Four joints of a small servo arm each need a bracket that carries the next section and is held at both ends of the joint's axis; 2,000 a year. At one end is a 20 mm servo horn with four M3 threads on a 14 mm circle. At the other is a flanged ball bearing, 8 mm outside, 4 mm long including its 0.9 mm flange, whose inner end must lie 50.9 mm from the horn's face with the flange outermost. The servo and its holder swing between the two and sweep a radius of 42 mm about the axis. In three joints the next section bolts on square to the axis with the same four-screw pattern, in the fourth it shares the horn's screws, and some screws stand up to 4 mm into the swept side. The worst joint sees a tilting moment of 1.5 N m and a drive torque of 2.2 N m.

The bracket has to reach round a swinging servo and hold two points in line, which calls for a U. I cut it from 2 mm 5052-H32, 25 mm wide, and fold both legs on the brake.

The near leg lies on the horn. The bearing's flange seats 54 mm from the horn's face, so the U is 56 mm wide outside. The web's inner face stands 50 mm from the axis; less a 4 mm screw end, that clears the sweep by 4 mm.

The two supports are about 53 mm apart, so with the next section on the web 1.5 N m becomes 28 N at each instead of a moment on the servo's output. In the fourth joint the load comes in over the horn. There the web alone would have to bend 1.3 mm before the bearing took its 28 N, so most of the moment stays on the servo's output, and that servo and its holder must be fit for it.

Folding can't guarantee alignment, so the 7.99 mm pivot holes are reamed in line afterwards. That also gives the bearing its light press fit. Both legs have the same holes, so either can go to the horn. The web repeats the four-screw pattern, and further M3 holes in web and legs take clips or additions.

CAD program (build123d, mm):

```python
"""U bracket. The joint's axis is z; the web stands at +x. z = 0 is midway between the legs, 26 from the horn's face."""

from math import cos, radians, sin
from build123d import *

T = 2                       # sheet; each bend has an inside radius of one thickness
M3_HOLE = 3.2
HUB_HOLE, HORN_CIRCLE = 8, 14
BEARING_SEAT = 7.99         # reamed, 0.01 tight on the bearing's 8 mm outer ring
WEB = 25                    # width of the strip
U_REACH, U_WIDE, U_HOLES, U_WEB_HOLE = 52, 56, (18.5, 35), 18


def polar(r, angle):
    return r * cos(radians(angle)), r * sin(radians(angle))


def cluster(angles=(0, 90, 180, 270), hub=HUB_HOLE):
    """Mates with a 25-tooth servo horn: M3 on a 14 circle, round a hole for a pivot bearing."""
    with BuildSketch() as holes:
        Circle(hub / 2)
        with Locations(*[polar(HORN_CIRCLE / 2, a) for a in angles]):
            Circle(M3_HOLE / 2)
    return holes.sketch


def angle_section(a, b, t=T):
    """A right-angled bend with its outer corner at the origin and legs a along x, b along y."""
    with BuildSketch() as section:
        Polygon((0, 0), (a, 0), (a, t), (t, t), (t, b), (0, b), align=None)
        fillet(section.vertices().sort_by_distance((t, t, 0))[0], t)
        fillet(section.vertices().sort_by_distance((0, 0, 0))[0], 2 * t)
    return section.sketch


def channel_section(wide, high, t=T):
    """A channel that stands on its web at y = 0."""
    with BuildSketch() as section:
        add(Pos(-wide / 2, 0) * angle_section(wide / 2, high, t))
        mirror(about=Plane.YZ)
    return section.sketch


web = Plane((U_REACH, 0, 0), x_dir=(0, 0, 1), z_dir=(0, -1, 0))
with BuildPart() as bracket:
    extrude(web * channel_section(U_WIDE, U_REACH + WEB / 2), WEB / 2, both=True)
    with BuildSketch():
        Circle(WEB / 2)
        Rectangle(U_REACH, WEB, align=(Align.MIN, Align.CENTER))
        add(cluster(hub=BEARING_SEAT), mode=Mode.SUBTRACT)
        with Locations(*[(x, 0) for x in U_HOLES]):
            Circle(M3_HOLE / 2, mode=Mode.SUBTRACT)
    extrude(amount=U_WIDE, both=True, mode=Mode.INTERSECT)
    with BuildSketch(Plane.YZ.offset(U_REACH)):
        add(cluster())
        with GridLocations(0, 2 * U_WEB_HOLE, 1, 2):
            Circle(M3_HOLE / 2)
    extrude(amount=-T, mode=Mode.SUBTRACT)

result = bracket.part
```
